Hold a plastic wheel cover and its separate rear cap outside the left drive wheel of a floor robot.

Datum: floor under the middle of the axle, x rearward, y outward.
- Chassis top: z 220, edge at y 222. M6 threads at y 200, x −94, −43 and 8. Another part stands inboard of y 184.
- Wheel: radius 100 about x 0, z 100. The tyre ends at y 285 and the end screw's head at y 302.4.
- Cover and cap: inside face flat at y 311 from x −110 rearward, with a seam at x 10. The cover is glued to the part with methacrylate. The cap's M5 screws come in at x 68, z 42 and x 88, z 120.

A trolley may push inward with 150 N at the lower screw. The wheel must still turn freely. Make 300 a year, for wet surroundings.

The only way from the chassis to the cover is over the tyre and down outside it, so the part is an angle with one bend. It is 4 mm S355, laser-cut, bent and powder coated; the stronger steel leaves reserve for harder knocks.

The top flange lies on the chassis under three M6 screws and passes 20 mm above the tyre. The upright leaf occupies y 307 to 311. That touches the cover inside and leaves 4.6 mm to the wheel screw.

The leaf starts at x −110, where the cover's face becomes flat. It crosses the seam and runs down to z 28, so it backs both cover and cap. Two 6.4 mm holes take press-in M5 nuts for the cap.

The flange is 134 mm wide. A 150 N push at z 42 bends it with 150 × 180 / (134 × 4² / 6) = 76 MPa on average, against 355. The leaf then gives some 3 mm at the wheel screw; to be tested.

CAD program (build123d, mm):

```python
"""Left cover bracket. Origin on the floor under the middle of the axle, x rearward; outward is -y here."""

import functools
import math
from build123d import *

WALL = 4
COVER_FACE = 315
COVER_FLAT_X = -110
SIDES = (-1, 1)
CAP_SCREW_AT = ((68, 42), (88, 120))
PLATE = 4
CLINCH = {4: (5.4, 7.9, 2), 5: (6.4, 8.7, 2), 6: (8.7, 11, 4)}  # hole, diameter and height of the self-clinching nuts
CHASSIS_Z = 220
FRAME_FLANGE = 184
BRACKET_X = (COVER_FLAT_X, 24)


def sin(degrees):
    return math.sin(math.radians(degrees))


def tan(degrees):
    return math.tan(math.radians(degrees))


def outline(*corners):
    """A face through corners (u, v) or (u, v, radius)."""
    points, edges, ends = [Vector(*c[:2]) for c in corners], [], []
    for k, (corner, p) in enumerate(zip(corners, points)):
        if len(corner) > 2 and corner[2]:
            back, on = (points[k - 1] - p).normalized(), (points[(k + 1) % len(points)] - p).normalized()
            half, r = back.get_angle(on) / 2, corner[2]
            ends.append((p + back * (r / tan(half)), p + (back + on).normalized() * (r / sin(half) - r), p + on * (r / tan(half))))
        else:
            ends.append((p,))
    for here, there in zip(ends, ends[1:] + ends[:1]):
        if len(here) > 1:
            edges.append(Edge.make_three_point_arc(*here))
        if (there[0] - here[-1]).length > 1e-6:
            edges.append(Edge.make_line(here[-1], there[0]))
    face = Face(Wire(edges))
    return face if face.normal_at().Z > 0 else -face


def prism(face, plane, start, end):
    """A face laid on a plane and drawn along its normal from start to end."""
    return Solid.extrude(plane.offset(start) * face, plane.z_dir * (end - start))


def across(face, half=400):
    """A side view (x, z) drawn right across the robot."""
    return prism(face, Plane.XZ, -half, half)


def aim(point, way, x_dir=None):
    """A place at a point, its z along way."""
    return Plane(point, x_dir=x_dir, z_dir=way).location


def drill(places, diameter, depth, above=2):
    """Holes that go down from each place, in the part being built."""
    add([Solid.make_cylinder(diameter / 2, depth + above, Plane(p).offset(-depth)) for p in places], mode=Mode.SUBTRACT)


def pad(face, start, end, plane=Plane.XY, mode=Mode.ADD):
    add(prism(face, plane, start, end), mode=mode)


def folded(thickness, *line, inside=None):
    """The section of a bent sheet that lies to the left of a line; the usual inside radius is the thickness, a quarter more from 4 mm."""
    points, inside = [Vector(*p) for p in line], inside or thickness * (1.25 if thickness >= 4 else 1)
    ways = [(b - a).normalized() for a, b in zip(points, points[1:])]
    near, far = [], []
    for p, before, after in zip(points, ways[:1] + ways, ways + ways[-1:]):
        bend, middle = before.cross(after).Z, (before + after).normalized()
        q = p + Vector(-middle.Y, middle.X) * (thickness / middle.dot(after))
        radii = (0, 0) if abs(bend) < 1e-9 else (inside + thickness, inside) if bend > 0 else (inside, inside + thickness)
        near.append((p.X, p.Y, radii[0]))
        far.append((q.X, q.Y, radii[1]))
    return outline(*near, *far[::-1])


COVER_SCREWS = [Pos(x, s * 200, CHASSIS_Z + PLATE) for s in SIDES for x in (-94, -43, 8)]
CAP_SCREWS = [aim((x, s * COVER_FACE, z), (0, s, 0)) for s in SIDES for x, z in CAP_SCREW_AT]


@functools.cache
def make_right_cover_bracket():
    face, top, (front, rear) = COVER_FACE - WALL, CHASSIS_Z + PLATE, BRACKET_X
    with BuildPart() as bracket:
        pad(folded(PLATE, (face, 28), (face, top), (FRAME_FLANGE + 2, top), inside=7.5), front, 110, Plane.YZ)
        add(across(outline((front, 240), (front, 140, 10), (-20, 100, 30), (48, 28, 8), (84, 28, 8), (104, 128, 15), (rear, 196), (rear, 240))), mode=Mode.INTERSECT)
        drill(COVER_SCREWS, 6.6, 5)
        drill(CAP_SCREWS, CLINCH[5][0], 9)
    return bracket.part


part = make_right_cover_bracket()

with BuildPart() as other:
    add(part.mirror(Plane.XZ))

result = other.part
```
